The face of a small toy puppy needs a black nose; the face itself is moulded in brown ABS.

- The face offers a flat seat with a round hole of 2.1 mm, square to it, with 3 mm of free depth. A shallow recess round the seat will follow whatever outline the nose has.
- The moulded mouth begins about 5.5 mm below the hole's axis and must stay visible.
- The nose is the foremost point of the toy, so it takes the knocks: 10 N upward or sideways.
- A child must not be able to pick it off, and it may have no sharp edge.
- Damp hands and mouths will touch it.
- 200,000 a year are needed.

Paint on the most knocked point would soon wear, so the nose is its own moulding in black ABS. That plastic also bonds to the face with solvent.

Seen from the front it is narrow below and broad above, a little over 7 mm wide and about 5.5 mm high. It swells about 3.5 mm from a flat back, with every outer edge rounded. It ends about 3.6 mm below the hole's axis, so the mouth stays clear.

A peg of 2 by 2 mm, with a lead-in, places it in the hole with 0.05 mm a side for the bond. The peg stands a little above the nose's mid-height. One peg is enough, because the recess keeps the nose from turning. The flat back gives some 25 mm² of bond, so 10 N sideways is 0.4 MPa of shear before the peg helps. A knock at the tip, 3.5 mm in front of the bond, also tips the nose with 35 N mm. Sideways the back has a section modulus of some 23 mm³, so one edge of the bond is pulled with 1.5 MPa; upward it has some 16 mm³, which makes 2.2 MPa at the lower edge. A sound solvent bond in ABS holds several times that.

The part in CadQuery (millimetres):

```python
"""Nose, from its flat back: x points out of the face, z up. The axis of peg and hole lies at z = 0.6."""

from math import cos, pi, sin, sqrt
import cadquery as cq

LEAD = 0.3
SKIRT = 1  # half bodies begin this far behind their parting, which gives the rim its draft
# half width, height, thickness, fullness
NOSE = [(1.2, -3, 2.3, 2), (2, -1.9, 2.9, 2), (3.7, -0.5, 3.5, 2.3), (3.9, 1, 3.6, 2.3), (3.9, 2.5, 3.5, 2.3)]
NOSE_ENDS = (1, 2.4)  # depth over which each end is rounded
NOSE_PEG_D = 2
NOSE_PEG_L = 2
NOSE_PEG_UP = 0.6
FAR = 120


def loft_rings(rings):
    """A smooth solid through rings of points; open rings are shut by a line."""
    wires = []
    for ring in rings:
        curve = cq.Edge.makeSpline(ring, parameters=list(range(len(ring))), tol=1e-7)
        wires.append(cq.Wire.assembleEdges([curve, cq.Edge.makeLine(ring[-1], ring[0])]))
    return cq.Solid.makeLoft(wires)


def fair(rows, u, degree=3):
    """The row at u (0 to 1) on the B-spline that has these rows as its control points."""
    spans = len(rows) - degree
    k = min(int(u * spans), spans - 1)
    knot = lambda i: min(max(i - degree, 0), spans) / spans
    points = [list(r) for r in rows[k:k + degree + 1]]
    for level in range(1, degree + 1):
        for j in range(degree, level - 1, -1):
            t = (u - knot(j + k)) / (knot(j + k + 1 + degree - level) - knot(j + k))
            points[j] = [a + (b - a) * t for a, b in zip(points[j - 1], points[j])]
    return points[-1]


def flow(rows, ends, stations=16, count=14):
    """A loft through the faired rows, level ring by level ring, on the +x side. ends: the depth that rounds each end."""
    rings = []
    for k in range(stations):
        across, z, thick, full = fair(rows, (1 - cos(pi * (k + 0.4) / (stations - 0.2))) / 2)
        share = 1
        for end, depth in zip((rows[0], rows[-1]), ends):
            share *= sqrt(1 - max(1 - abs(z - end[1]) / depth, 0) ** 2)
        across, thick = across * share, (thick + SKIRT) * share

        ring = []
        for i in range(count + 1):
            a = pi * i / count
            r = (abs(cos(a)) ** full + abs(sin(a)) ** full) ** (-1 / full)
            c, s = r * cos(a), r * sin(a)
            ring.append(cq.Vector(thick * s - SKIRT, across * c * (1 - 0.03 * s), z))
        rings.append(ring)
    return loft_rings(rings)


behind = cq.Workplane("YZ").rect(FAR, FAR).extrude(-FAR)
nose = cq.Workplane(obj=flow(NOSE, NOSE_ENDS)).cut(behind)

# A pin with a lead-in at its tip.
pin = (
    cq.Workplane("YZ", origin=(0.5, 0, NOSE_PEG_UP))
    .circle(NOSE_PEG_D / 2)
    .extrude(-(NOSE_PEG_L + 0.5))
    .faces("<X")
    .edges()
    .chamfer(LEAD)
)

result = nose.union(pin)
```
